To hold the 5 mm ABS covers of a laboratory robot on its aluminium chassis with M4 screws, none of which may show outside, 4,200 small blocks are needed a year, 14 for each machine. One block must suit three places: across the 28 mm between a side frame and a side cover, with the screw along that gap; under the roof, with the screw 12 mm below the roof panel; and under the deck, with an upright screw 12 mm from the side cover. The screws reach 6 to 7 mm into the block, and the shut hood rests on the ends of two blocks under the deck, on a strip 5 mm wide, where a 40 N push on the handle, 438 mm from the hinge, becomes up to 40 x 438 / 360 = 49 N besides the hood's weight.

One simple shape serves all three places, so I saw the block from 24 mm square ABS bar and drill one hole. ABS bonds well to covers of the same plastic.

The hole lies on the axis, 12 mm from every flank. Any flank can therefore be bonded to the roof or a side cover, and the screw still meets its hole in frame or deck. The 28 mm length fills the gap between side frame and side cover, where the block is bonded by its end.

A thread cut in ABS would wear when covers come off, so the hole takes a heat-set M4 insert 8 mm long. It is 5 mm across and 10 mm deep, which leaves 2 mm below the insert for displaced plastic. Round it stand 9.5 mm of material.

The closing push on the hood's strip gives 49 / (5 x 24) = 0.4 MPa, which is little for ABS.

The part in CadQuery (millimetres):

```python
"""Panel block."""

import cadquery as cq

BLOCK, BLOCK_L = 24, 28  # bonded blocks behind the covers

result = (
    cq.Workplane("XY")
    .rect(BLOCK, BLOCK)
    .extrude(-BLOCK_L)
    .cut(cq.Workplane("XY").circle(5 / 2).extrude(-10))  # for a heat-set insert M4
)
```
